- Two metal clamp bars hold each shoulder strap's fabric carrier to the back frame of a wearable orthosis. This part keeps them off the wearer's back.
- The bars stand upright in one line, centres 135 mm apart. Each is 32 mm tall, 16 mm wide and 3.4 mm proud of the carrier, with flush screws.
- The carrier is flat coated nylon, to which this part is fixed for good. Its lower edge lies 24 mm below the lower bar's centre.
- Load: the wearer leaning back, through clothing; sweat.
- The bars must stay reachable with a hex key.
- Quantity: 4 a year.

The wearer must feel foam and never a bar. I use one strip of foam 8 mm thick, so it stands 4.6 mm above the bars. It has to be squeezed by more than half before the back meets metal.

One strip round both bars is easier to place than two pads, and it bridges the space between them. It measures 188 x 34 mm. Two windows of 34 x 18 mm leave 1 mm round each bar, which allows for hand placing and lets a key in without peeling the foam. About 8 mm of foam remains beside each window and 9.5 mm at the ends, enough to bond and to carry load next to the bar. The lower end runs 2.5 mm past the carrier's edge, so only about 7 mm of it is bonded there, which still holds foam that is merely pressed on. The outer corners are rounded to 10 mm so that they don't lift.

The outline is flat and of one thickness, so it is simply cut from sheet and bonded to the carrier.

The model, in build123d:

```python
"""Back cushion."""

from build123d import *

CLAMP_BAR = (32, 16)
STAY_BAR_ZS = (320, 455)
CUSHION_T = 8
BACK_CUSHION = (34, 188)
CUSHION_Z, BAR_WINDOW = sum(STAY_BAR_ZS) / 2, [size + 2 for size in CLAMP_BAR]
size = BACK_CUSHION
bars = [(0, z - CUSHION_Z) for z in STAY_BAR_ZS]

with BuildPart() as cushion:
    with BuildSketch():
        RectangleRounded(*size, 10)
        with Locations(*bars):
            RectangleRounded(*BAR_WINDOW[::-1], 4, mode=Mode.SUBTRACT)
    extrude(amount=CUSHION_T)

result = cushion.part
```
